- Job: prop the overhanging deck of a tracked machine from the side of its chassis.
- Datum: the corner where the chassis side's outer face meets the deck's underside.
- The chassis side is a vertical plate, at least 150 mm deep here.
- The deck is 7.94 mm plate. It runs 282 out from the datum and ends in a folded sill. The prop may reach 200 out.
- Below, a rubber belt begins 90 out. Its top is 142 below the deck's underside.
- Load: a fitter stepping on the sill, 1.5 kN at 282 out.
- Outdoors, wet, with slurry thrown up by the belt.
- 160 a year.

A triangular gusset does this with one cut and no bend. It is laser-cut from 9.53 mm S355 and welded along the chassis side and under the deck.

It is 115 deep at the chassis, where the step gives 1,500 × 282 / 21,000 mm³ = 20 MPa. The lower edge runs level for 20 mm, then rises to a tip 25 deep at 160 out. Where the belt begins, the gusset is 70 deep, so 72 mm stays free above the belt.

The deck spans the last 122 mm alone. At the tip the gusset is shallowest: taken without any help from the deck, it sees 1,500 × 122 / 993 mm³ = 184 MPa, about half of yield. The blunt tip also leaves an edge that can be welded round.

CAD program (FreeCAD, mm):

```python
"""Outrigger."""

import FreeCAD as App
import Part
from FreeCAD import Vector

T10 = 9.53
CHASSIS_Y = 200
OUTRIGGER_H = 115
DECK_Y = 360


def make_outrigger():
    corners = [(0, 0), (0, -OUTRIGGER_H), (20, -OUTRIGGER_H), (DECK_Y - CHASSIS_Y, -25), (DECK_Y - CHASSIS_Y, 0)]
    points = [Vector(-T10 / 2, y, z) for y, z in corners]
    gusset = Part.Face(Part.makePolygon(points + points[:1]))
    return gusset.extrude(Vector(T10, 0, 0))


result = make_outrigger()
Part.show(result)
```
